This part is the frame of a small keychain clasp, with a pendant at one end and keys at the other. Datum: gate pivot, mid-thickness; x toward the keys, y toward the thumb.

- Pull: 50 N along x.
- Thumb: up to 40 N on the gate's lever, 7.4 mm from the pivot.
- Pendant loop: 5.6 mm wide, hole 3.8 × 5.5 mm.
- Gate: 2.8 mm thick, hub reaching 5 mm from the pivot, turning 30° inward. Shut, it bears outward on a face through (−9.3, −5.6), 22° to x. Its 3 mm lever passes out at +y. Open, its shoulder stands at x = 2.4, y = 2.2 to 2.9.
- Pivot pin: 2.0 mm shank, 4.5 mm grip, ends 3.5 and 3.0 mm across.
- Spring leg: 0.5 mm wire, tip at (−6.2, 2.85), pushing toward +y with up to 2.6 N.
- Swivel collar: x = 7.9 to 10.6, bore 3.5 mm; slipped on at 4.7 mm, then closed. It turns freely.
- Sweat and rain; 200,000 a year.

The hook's back carries the pull but stands beside its line, which bends it by 50 × about 4 = 200 N mm at the spring's groove. So the back is 2.1 mm wide and thickens from 2.2 mm toward a 5 mm housing, while the unloaded tip is 1.4 mm. The peak, at the lever slot's corner, is estimated at 210 MPa against a yield near 220; it needs a test.

Zinc die casting gives hook, housing and stem in one piece, plated and lacquered. A slide from the mouth side forms the 3.1 mm gate slot, the spring's groove and the end face that stops the open gate. The cheeks are 0.95 mm thick, less 0.25 mm in the recesses for the pin's ends.

The stem is 3.2 mm, for 0.3 mm of play in the collar. Its 4.5 mm head passes the open collar and overlaps the closed one by 0.5 mm a side. A 5 mm shoulder leaves 0.4 mm of end play.

CAD program (CadQuery, mm):

```python
"""Hook body."""

from math import cos, radians, sin, tan
import cadquery as cq

DRAFT = 2  # die-cast walls
HOOK_X, HOOK_R = -11.5, 6  # centre and outer radius of the crown
TAPER = 13  # each flank to the axis
FLANK = HOOK_R + HOOK_X * sin(radians(TAPER))  # pivot to each flank
TIP_W, WINDOW_X = 1.4, -11.4  # the bar at its tip, and the centre of the window's round end
BACK_W, WINDOW_R = 2.1, 3.5
HOOK_T, BODY_T, BODY_EDGE = 2.2, 5, 0.6
RAMP_FROM, RAMP_TO, RAMP_SKEW = -13.5, -2.2, 25  # the back thickens into the cheeks
CHEEK_X, CHEEK_R = -3.2, 0.8
SCARF_X, SCARF, TIP_LAND = -10.3, 35, 0.3  # slanted seat of the gate on the hook's blunt tip
SLOT_W, SLOT_END = 3.1, 5.3
GROOVE_X = -6.6  # seat of the spring's long leg
GROOVE_Y, GROOVE_R = 3.1, 0.3  # its floor runs out shallow and its corners are round, as the pull stretches this side of the back
LEVER_SLOT_X = -4.4  # backs up the hook's tip if the lever is forced the wrong way
STOP_X, STOP_LAND, SLOT_DRAFT = 2.4, 0.5, 0.5  # the slot's end in the back, which stops the open gate
FLANGE_X, FLANGE_D, FLANGE_T, FLANGE_EDGE, FLANGE_FLARE = 5.9, 6, 1, 0.3, 1
SHOULDER_D, SHOULDER_T = 5, 0.6
BORE_D = 3.5  # the eye's bore as swaged
STEM_D = BORE_D - 0.3
HEAD_D, HEAD_T, HEAD_EDGE = 4.5, 1.3, 0.9
SEAT_D, SEAT_FLOOR_D, SEAT_DEPTH = 4.2, 3.6, 0.25  # dished recesses for the rivet's ends
CHEEK_HOLE_D = 2.1
COLLAR_L = 2.7
END_PLAY = 0.4
EYE_X = FLANGE_X + FLANGE_T + SHOULDER_T + END_PLAY
HEAD_X = EYE_X + COLLAR_L


def polar(r, angle, z=0):
    return cq.Vector(r * cos(radians(angle)), r * sin(radians(angle)), z)


def nearest(wire, corner):
    return min(wire.Vertices(), key=lambda v: (v.Center() - corner).Length)


def on_flank(side, x, inset=0):
    """The point at x on the body's back (side 1) or mouth side (-1), inset from its edge."""
    return cq.Vector(x, side * ((FLANK - inset) / cos(radians(TAPER)) - x * tan(radians(TAPER))), 0)


def top_rim(part):
    """The edges round all that faces up."""
    tops = [f for f in part.faces().vals() if f.normalAt().z > 0.5]
    edges = [e for f in tops for e in f.Edges()]
    return [e for e in edges if sum(e.isSame(other) for other in edges) == 1]


def slot_core(reach):
    """The gate's slot and the spring's groove, drafted toward -y, to reach in front of the pivot."""
    lean, slope = tan(radians(DRAFT)), tan(radians(SLOT_DRAFT))
    groove, lip, stop = cq.Vector(GROOVE_X, GROOVE_Y, 0), cq.Vector(LEVER_SLOT_X, GROOVE_Y, 0), on_flank(1, STOP_X)
    wide, narrow = SLOT_W / 2 + slope * reach, SLOT_W / 2 - slope * reach
    sides = (
        cq.Workplane("YZ")
        .polyline([(-reach, -wide), (reach, -narrow), (reach, narrow), (-reach, wide)])
        .close()
        .extrude(2 * HOOK_R, both=True)
    )
    core = (
        cq.Workplane("XY")
        .polyline([
            (GROOVE_X - lean * (reach + GROOVE_Y), -reach),
            (SLOT_END + lean * reach, -reach),
            (SLOT_END, 0),
            stop - polar(STOP_LAND, 90 + DRAFT),
            stop + polar(FLANK, 90 + DRAFT),
            lip + polar(FLANK, 90 - DRAFT),
            lip,
            groove,
        ])
        .close()
        .extrude(SLOT_W, both=True)
        .intersect(sides)
    )
    return (
        core.edges()
        .filter(lambda e: e.Center().x < LEVER_SLOT_X / 2 and e.Center().y > -reach + 0.1)
        .filter(lambda e: (e.Center() - lip).Length > 0.1)
        .fillet(GROOVE_R)
    )


crown = cq.Vector(HOOK_X, 0, 0)
window = (on_flank(1, WINDOW_X, BACK_W) + on_flank(-1, WINDOW_X, TIP_W)) * 0.5
window_r = FLANK - (BACK_W + TIP_W) / 2 - WINDOW_X * sin(radians(TAPER))
tail, tip = FLANGE_X + FLANGE_T / 2, HOOK_X + 4

plan = (
    cq.Workplane("XY")
    .polyline([
        window + polar(window_r, 90 - TAPER),
        on_flank(1, CHEEK_X, BACK_W),
        on_flank(-1, CHEEK_X),
        on_flank(-1, tail),
        on_flank(1, tail),
        crown + polar(HOOK_R, 90 - TAPER),
    ])
    .threePointArc(crown + polar(HOOK_R, 180), crown + polar(HOOK_R, TAPER - 90))
    .polyline(
        [on_flank(-1, tip), on_flank(-1, tip, TIP_W), window + polar(window_r, TAPER - 90)],
        includeCurrent=True,
    )
    .threePointArc(window + polar(window_r, 180), window + polar(window_r, 90 - TAPER))
    .close()
    .val()
)
plan = plan.fillet2D(CHEEK_R, [nearest(plan, on_flank(-1, CHEEK_X))])
plan = plan.fillet2D(WINDOW_R, [nearest(plan, on_flank(1, CHEEK_X, BACK_W))])
body = cq.Workplane("XY").add(plan).toPending().extrude(BODY_T / 2, taper=DRAFT)

ramp = (
    cq.Workplane(cq.Plane(origin=(0, 0, 0), xDir=polar(1, RAMP_SKEW), normal=polar(1, RAMP_SKEW - 90)))
    .spline([(RAMP_FROM, HOOK_T / 2), (RAMP_TO, BODY_T / 2)], tangents=[(1, 0), (1, 0)])
    .polyline([(RAMP_TO, BODY_T), (2 * HOOK_X, BODY_T), (2 * HOOK_X, HOOK_T / 2)], includeCurrent=True)
    .close()
    .extrude(3 * HOOK_R, both=True)
)
body = body.cut(ramp)

# round the edge all along the top, but for the two ends
ends = on_flank(-1, tip, TIP_W / 2) + cq.Vector(0, 0, HOOK_T / 2), cq.Vector(tail, 0, BODY_T / 2)
rim = [e for e in top_rim(body) if all((e.Center() - p).Length > 0.6 for p in ends)]
body = body.newObject(rim).fillet(BODY_EDGE)
seat = cq.Solid.makeCone(SEAT_FLOOR_D / 2, SEAT_D / 2, SEAT_DEPTH, pnt=cq.Vector(0, 0, BODY_T / 2 - SEAT_DEPTH))
body = body.cut(cq.Workplane(obj=seat)).mirror("XY", union=True)

# seat for the gate's finger
land_x = -TIP_LAND / tan(radians(SCARF))
scarf = (
    cq.Workplane("XY")
    .transformed(rotate=(0, 0, TAPER))
    .center(SCARF_X, -FLANK)
    .polyline([(land_x, TIP_LAND), (land_x, -0.5), (4, -0.5), (4, 2), polar(3, 180 - SCARF)])
    .close()
    .extrude(BODY_T, both=True)
)
body = body.cut(scarf)

# flange that flares out of the housing, shoulder, stem and head, all cast
stem = (
    cq.Workplane("XY")
    .polyline([
        (FLANGE_X - FLANGE_FLARE, 0),
        (FLANGE_X - FLANGE_FLARE, FLANGE_D / 2 - FLANGE_FLARE),
        (FLANGE_X, FLANGE_D / 2),
        (FLANGE_X + FLANGE_T, FLANGE_D / 2),
        (FLANGE_X + FLANGE_T, SHOULDER_D / 2),
        (FLANGE_X + FLANGE_T + SHOULDER_T, SHOULDER_D / 2),
        (FLANGE_X + FLANGE_T + SHOULDER_T, STEM_D / 2),
        (HEAD_X, STEM_D / 2),
        (HEAD_X, HEAD_D / 2),
        (HEAD_X + HEAD_T, HEAD_D / 2),
        (HEAD_X + HEAD_T, 0),
    ])
    .close()
    .revolve(360, (0, 0, 0), (1, 0, 0))
    .edges(cq.selectors.RadiusNthSelector(-1))
    .fillet(FLANGE_EDGE)
    .edges(">X")
    .fillet(HEAD_EDGE)
)
cheek_hole = cq.Workplane("XY").circle(CHEEK_HOLE_D / 2).extrude(BODY_T, both=True)

result = body.union(stem).cut(slot_core(HOOK_R + 1)).cut(cheek_hole)
```
